We need the piece that passes a gearmotor's torque to a large plastic mower wheel. Two per machine, so 6,000 a year.

Datum: the outer face of a collar on the motor shaft, z outward. The part bears on this collar, which is 18 mm across. The shaft is 12 mm, with a 4 x 4 x 36 mm key from z = 6 to 42, and ends at z = 63.8 with an M6 thread. The wheel's web stands at z = 64.8, and its screw and washer draw everything together.

The wheel is moulded in polypropylene with 30% glass. Its socket will be shaped to your part and can grip it from z = 43.8 to 64.8. Peak torque is 16 N m, in both directions. The wheel must come off by hand once its screw is out. Rain, mud and fertiliser get everywhere.

A key is too small for plastic: 16 N m on a 12 mm shaft is 2.7 kN at the key, about 80 MPa on a 21 mm length of socket. So the key drives a metal hub, and the hub drives the wheel through a hexagon 24 mm across flats. The chamfer on the hub's end leaves 18.5 mm of full corner in the socket, and the pressure there is about 9 MPa.

Hexagon bar gives this shape without milling. The bar is stainless 303, for the mud. The outer 24 mm keep their flats and the rest is turned to 23 mm round. The outer end has a long chamfer, which helps the wheel on.

The bore is reamed to 12 mm and the keyway broached right through. In the hub the key's sides see about 52 MPa. The length is 64.8 mm, 1 mm past the shaft's end, so the wheel's screw clamps wheel and hub against the collar and not against the shaft.

The model, in build123d:

```python
"""Rear hub."""

from build123d import *

REAR_X = 205
HUB_END = 15
HUB_AF = 24
BARREL_X = 147
FLANGE_X = BARREL_X + 0.2
REAR_SHAFT = (12, 4)
COLLAR_Z = 2
COLLAR_T = 6
HUB_START = FLANGE_X + COLLAR_Z + COLLAR_T
HUB_LONG = REAR_X + HUB_END - HUB_START


def stepped(z, steps, edge=0.5, inside=False):
    """The line (radius, z) of a shaft or bore from z through steps (diameter, end), its outer corners chamfered."""
    line, way = [], 1 if inside else -1
    for k, (d, end) in enumerate(steps):
        rises = [min(edge, way * (steps[j][0] - d) / 4) if 0 <= j < len(steps) else edge for j in (k - 1, k + 1)]
        line += [(d / 2 + way * rises[0], z), (d / 2, z + rises[0])] if rises[0] > 0 else [(d / 2, z)]
        line += [(d / 2, end - rises[1]), (d / 2 + way * rises[1], end)] if rises[1] > 0 else [(d / 2, end)]
        z = end
    return line


def section(outside, inside=None):
    """The half section of a turned piece, in the plane through its axis."""
    return Plane.XZ * Face(Wire.make_polygon(outside + (inside[::-1] if inside else [(0, outside[-1][1]), (0, outside[0][1])])))


def keyway(shaft, z0, z1, play=0.0):
    """A parallel key to DIN 6885, or with play the slot for it."""
    diameter, key = shaft
    return Pos(0, -key / 2 - play / 4, z0) * Solid.make_box(diameter / 2 + 0.4 * key + play, key + play / 2, z1 - z0)


HUB_OUT = stepped(0, [(HUB_AF - 1, HUB_LONG - 24), (HUB_AF * 1.2, HUB_LONG)], 1)[:-2] + [(HUB_AF * 0.6, HUB_LONG - 3), (HUB_AF / 2 - 0.6, HUB_LONG)]
HUB_IN = stepped(0, [(REAR_SHAFT[0], HUB_LONG)], 0.3, True)
across = HUB_AF
outside = HUB_OUT
inside = HUB_IN
shaft = REAR_SHAFT

with BuildPart() as hub:
    with BuildSketch():
        RegularPolygon(across / 2, 6, major_radius=False)
    extrude(amount=outside[-1][1])
    revolve(section(outside, inside), Axis.Z, mode=Mode.INTERSECT)
    add(keyway(shaft, 0, outside[-1][1], 0.1), mode=Mode.SUBTRACT)

result = hub.part
```
